On a solar toy, the child connects the motor by dropping a wire's ring terminal into a small barrel on the head, where a spring presses it. This part closes the positive barrel and makes sure the ring can't slip out.

Distances run inward from the barrel's end shoulder:
- A stub stands out 1.8 mm from the shoulder. It is 5.0 mm across, chamfered 0.3 mm, and split lengthwise between two shells that must be held together.
- A 2.2 mm hole runs through the stub to the ring.
- Ring: from 3.8 to 4.1 mm, with an eye of 2.6 mm.
- Spring behind it: 3.4 mm inside diameter, free for 5 mm.
- The barrel is 7 mm across.
- Polarity must be readable without a sticker.
- Fitted and removed by hand each time the wires are swapped, under 50 N.
- 200,000 a year.

One moulding does three jobs: it clamps the stub, locks the ring and shows the polarity.

A 2.0 mm peg reaches 5.2 mm in from the rim. It passes through the ring's eye and 1.1 mm beyond, into the open middle of the spring, so the ring can't lift out while the cap is on. Its tip is pointed to find an eye that sits a little off centre.

The 4.98 mm bore carries four crush ribs, two on each half of the split stub. At about 3.5 N a rib, the ribs take around 14 N. The bore's smooth wall is also 0.02 mm tight over 1.2 mm of the stub. In ABS of 2300 MPa that presses with up to 2.2 MPa, which at a friction of 0.3 adds up to 12 N. So the cap goes on and comes off at 14 to 26 N, within the 50 N, which suits a cap that is removed to swap the wires.

The outside is 7.4 mm across, just over the barrel, and 3.4 mm tall. Two crossed grooves, 5.0 x 0.9 mm and 0.5 mm deep, form the plus sign and leave 1 mm of plastic beneath. ABS insulates and is stiff enough for the slim peg. Peg and bore come from the same core.

CAD program (build123d, mm):

```python
"""Plus cap. Its rim, which meets the barrel's end shoulder, lies at z = 0; z runs outward, so the brief's inward distances are negative here."""

import math
from build123d import *

TIGHT = 0.02
CRUSH, RIB_R, LAND = 0.2, 0.25, 1.2  # its ribs are this tight on the diameter, and slide under about 3.5 N each
LEAD_IN = 0.3
DRAFT = 1.0
SLIT = 0.9
HEAD_HALF = 19.0
STUB_LENGTH = 1.8
BARREL_R = 3.5
BARREL_STUB_D = 5.0
CAP_PEG_D = 2.0
CAP_PEG_Y = 13.8
CUT = Mode.SUBTRACT


def profile(points, plane=Plane.XY):
    """A closed outline through the points, on a plane."""
    turning = sum(a[0] * b[1] - b[0] * a[1] for a, b in zip(points, points[1:] + points[:1]))
    with BuildSketch(plane) as outline:
        Polygon(*(points if turning > 0 else points[::-1]), align=None)
    return outline.sketch


def level(z):
    return Plane.XY.offset(z)


def crush_ribs(diameter, start, end, side=1, count=3, turn=30, size=1.0):
    """Ribs on a pin (side 1) or in a bore (-1), for a mate of this diameter that meets them at start."""
    radius, bite, lead = size * RIB_R, size * CRUSH / 2, math.copysign(0.4, end - start)
    with BuildPart() as rib:
        revolve(profile([(0, start), (radius - 1.5 * bite, start), (radius, start + lead), (radius, end), (0, end)], Plane.XZ), Axis.Z)
    with BuildPart() as ribs:
        with PolarLocations(diameter / 2 + side * (bite - radius), count, turn):
            add(rib.part)
    return ribs.part


def top_outline(part):
    return part.faces().sort_by(Axis.Z)[-1].outer_wire().edges()


def stub_socket(stub, reach):
    """A cap's bore: chamfered, with two ribs on each half of the stub, and a pointed peg that stands reach beyond its rim and leads it on."""
    bore, depth, peg = (stub - TIGHT) / 2, STUB_LENGTH + 0.1, CAP_PEG_D / 2
    revolve(profile([(0, 0), (bore + LEAD_IN, 0), (bore, LEAD_IN), (bore, depth), (0, depth)], Plane.XZ), Axis.Z, mode=CUT)
    add(crush_ribs(stub, depth - LAND, depth, -1, 4, 45))
    revolve(profile([(0, -reach), (peg - 0.5, -reach), (peg - 0.07, 0.8 - reach), (peg, depth), (0, depth)], Plane.XZ), Axis.Z)


slots = [0, 90]

height = STUB_LENGTH + 1.6
with BuildPart() as cap:
    with BuildSketch():
        Circle(BARREL_R + 0.2)
    extrude(amount=height, taper=DRAFT)
    fillet(top_outline(cap), 0.9)
    stub_socket(BARREL_STUB_D, HEAD_HALF - CAP_PEG_Y)
    with BuildSketch(level(height)):
        for turn in slots:
            Rectangle(5.0, SLIT, rotation=turn)
    extrude(amount=-0.5, mode=CUT)

result = cap.part
```
